Each plain wheel in the tracks of a washing robot turns on two ball bearings, on a fixed axle. Between the bearings' inner rings a distance piece is needed.

- Axle: 11.98 mm across.
- Bearings: 12 × 28 × 8; the inner rings are 17.1 mm across outside.
- The wheel's shoulders hold the outer rings 38 mm apart, face to face. The inner rings must stand equally far apart.
- Between the bearings the wheel has a 24 mm bore, and it turns while this piece stands still.
- Side force on a wheel when the robot drives across a slope: up to 250 N.
- Some damp gets in. 400 a year.

Only the length needs care. It is 38 mm, equal to the distance between the outer rings, so a side force doesn't squeeze the two bearings against each other.

Plain 6063 tube does the rest, 15.875 mm outside with a 1.5 mm wall. Its end bears on the inner ring and stays inside that ring's 17.1 mm even when it sits off centre, so it can't touch the seal or the outer ring. The 12.9 mm bore slips over the axle with nearly 1 mm to spare and needs no machining. To the turning wheel there is 4 mm all round.

At 250 N the wall carries 250 / 68 mm² = 3.7 MPa, so aluminium is ample, and it doesn't rust. The tube is faced and parted off in the lathe, then faced to length, which keeps both ends square and the length true.

The model, in FreeCAD:

```python
"""Bearing spacer."""

import FreeCAD as App
import Part
from FreeCAD import Vector

WHEEL_BEARING = (12, 17.1, 28, 8)
SPACER_D = 15.875
WHEEL_SEAT_Z = 27
WHEEL_SPACER_WALL = 1.5
BEARING_SPACER_L = 2 * (WHEEL_SEAT_Z - WHEEL_BEARING[3])


def tube(d, wall, length):
    outer = Part.makeCylinder(d / 2, length)
    bore = Part.makeCylinder(d / 2 - wall, length)
    return outer.cut(bore)


spacer = tube(SPACER_D, WHEEL_SPACER_WALL, BEARING_SPACER_L)

result = spacer
Part.show(result)
```
